- Supports a harvester's hose bundle where it passes a hanger under the telescoping boom.
- The bundle is 90 mm thick. A sleeve, 100 in diameter and 200 long, holds it in the hanger; the hanger's lower edge is 62 mm below the bundle's middle.
- Toward the crane a loop drops steeply and changes with the telescope. Toward the head another leaves flatter and swings with it.
- Each loop hangs about 100 N on its side.
- The bundle must not fold at the sleeve's ends. Branches and frost.
- 40 a year.

A hose that hangs straight from the end of a sleeve folds there sooner or later. The saddle gives it a curve to lie on. It is a strip of S355, 60 wide and 5 thick, laser-cut, rolled, and welded under the hanger's lower edge.

Both ends run well past the sleeve: from the hanger's middle they reach 290 mm toward the crane and 340 toward the head, which is 190 and 240 beyond the sleeve. The crane end falls at 52° through a 200 mm radius, to suit the steep loop. Over that curve alone, the bundle's middle would bend to about 250. The head end falls at only 16°, through a 400 mm radius. But the bundle leaves the sleeve 17 mm above the strip, and to lie on the slopes it must bend more sharply at the sleeve's ends: to about 205 toward the crane and 190 toward the head. Before the strip is made, both bends and the ends beyond them must move 25 mm outward, which keeps the bundle at 250 or more.

The longer arm is the weaker one: 100 N × 335 mm on a section of 250 mm³ is 134 MPa, and 144 once the arm is 25 mm longer. Swinging may multiply the load by about two and a half before the strip stays bent.

The model, in OpenSCAD:

```openscad
// Hose saddle. X points toward the head and Y up; the origin is under the hanger's middle, halfway through the strip, 64.5 below the bundle's middle.

$fn = 360;

SADDLE = 5;
SADDLE_WIDE = 60;
SADDLE_PATH = [[-290, -130], [-190, 0, 200], [180, 0, 400], [340, -45]];  // x, y, inside radius

function polar(r, angle) = r * [cos(angle), sin(angle)];
function corner(path, k) = [path[k][0], path[k][1]];
function heading(path, k) =
    let (way = corner(path, k + 1) - corner(path, k)) atan2(way[1], way[0]);

// The arc round corner k, so far to the left of the middle line.
function bend(thick, path, k, left) =
    let (
        before = heading(path, k - 1),
        after = heading(path, k),
        turn = after - before,
        hand = sign(turn),
        radius = path[k][2] + thick / 2,
        centre = corner(path, k)
            + polar(radius / cos(turn / 2), (before + after) / 2 + 90 * hand),
        steps = ceil($fn * abs(turn) / 360)
    )
    [for (i = [0 : steps])
        centre + polar(radius - hand * left, before + turn * i / steps - 90 * hand)];

// The points of a path that runs so far to the left of this one.
function beside(thick, path, left) =
    let (last = len(path) - 1)
    [
        corner(path, 0) + polar(left, heading(path, 0) + 90),
        for (k = [1 : last - 1]) each bend(thick, path, k, left),
        corner(path, last) + polar(left, heading(path, last - 1) + 90)
    ];

function reversed(points) = [for (i = [len(points) - 1 : -1 : 0]) points[i]];

// The section of a folded plate along its middle line; each corner names its own inside radius.
module strip(thick, path) {
    polygon(concat(
        beside(thick, path, -thick / 2),
        reversed(beside(thick, path, thick / 2))
    ));
}

// Folded plate, its bends along Z, about z = 0.
module folded(thick, path, width) {
    linear_extrude(height = width, center = true)
        strip(thick, path);
}

module hose_saddle() {
    folded(SADDLE, SADDLE_PATH, SADDLE_WIDE);
}

hose_saddle();
```
